- Holds the outer ring of a servo motor's rear bearing, which locates the rotor.
- Datum: shaft axis and the floor of the bracket's well. Millimetres.
- Bearing 6001: outer ring 28 outside and about 23.6 inside at its face, standing 0.25 proud of the floor. The inner ring turns and must stay free.
- The bracket can be tapped M2.5 at radius 17, at 90°, 210° and 330°.
- Encoder frame: columns reach in to radius 16.4 at 30°, 150° and 270°; its ring begins at radius 20.9.
- A code disc, 26 across, turns 8.1 above the floor.
- Thrust to hold: 158 N away from the floor, at about 90 °C.
- Number needed: 60,000 a year.

A flat plate, pulled down by three screws, clamps the ring because the ring stands 0.25 proud. Stamped DC01 does this cheaply, with zinc against rust.

The hole is 24.5 across. The plate thus bears on the outer ring alone and clears everything that turns. Between the screws its outline runs at radius 15.75, which passes the encoder's columns with 0.65 mm to spare. Round each screw it swells into a lobe of 3.5 mm radius, ending at 20.5, inside the frame's ring.

Each screw takes 158 / 3 = 53 N of thrust. The bearing's flat face ends 3.3 mm inside the screw. Beside the screw's hole 4.1 mm of the lobe's width is left, 2 thick, which bends with less than 65 MPa. Tightening asks far more: at 0.35 N m, about usual for M2.5, a screw pulls some 0.35 / (0.2 × 0.0025) = 700 N, and the plate yields and dishes a little toward the floor. It still holds the ring: DC01 yields at 140 MPa or more, so at each screw the plate presses with at least 140 / 65 × 53 = 114 N, over twice the thrust there. Plate and pan heads end 4.35 above the floor, well under the disc.

The model, in build123d:

```python
"""Bearing retainer. Its underside lies on z = 0, which is 0.25 above the well's floor."""

import math
from build123d import *

M25_CLEAR = 2.9
RETAINER_OD, RETAINER_ID, RETAINER_T, RETAINER_AT, RETAINER_FLANK = 31.5, 24.5, 2, 17, 44
RETAINER_ANGLES = (90, 210, 330)


def turned(x, y, degrees):
    """The point (x, y) turned about the origin."""
    c, s = math.cos(math.radians(degrees)), math.sin(math.radians(degrees))
    return (x * c - y * s, x * s + y * c)


def cos(degrees):
    return math.cos(math.radians(degrees))


RETAINER_SCREWS = [turned(RETAINER_AT, 0, a) for a in RETAINER_ANGLES]
RETAINER_LOBE = [(RETAINER_FLANK, 0, RETAINER_OD / 2 - RETAINER_AT * cos(RETAINER_FLANK)), (60 - RETAINER_FLANK, 60, RETAINER_OD / 2)]
RETAINER_CORNERS = [(*turned(RETAINER_OD / 2 / cos(flank), 0, a + turn), radius) for a in RETAINER_ANGLES for flank, turn, radius in RETAINER_LOBE]


def rounded_outline(corners, z=0):
    """A polygon of (x, y, radius)."""
    with BuildSketch(Plane.XY.offset(z)) as outline:
        Polygon(*[(x, y) for x, y, _ in corners], align=None)
        for x, y, radius in corners:
            if radius:
                fillet(outline.vertices().sort_by_distance((x, y))[0], radius)
    return outline.sketch


with BuildPart() as retainer:
    extrude(rounded_outline(RETAINER_CORNERS), amount=RETAINER_T)
    Hole(RETAINER_ID / 2)
    with Locations(*RETAINER_SCREWS):
        Hole(M25_CLEAR / 2)

result = retainer.part
```
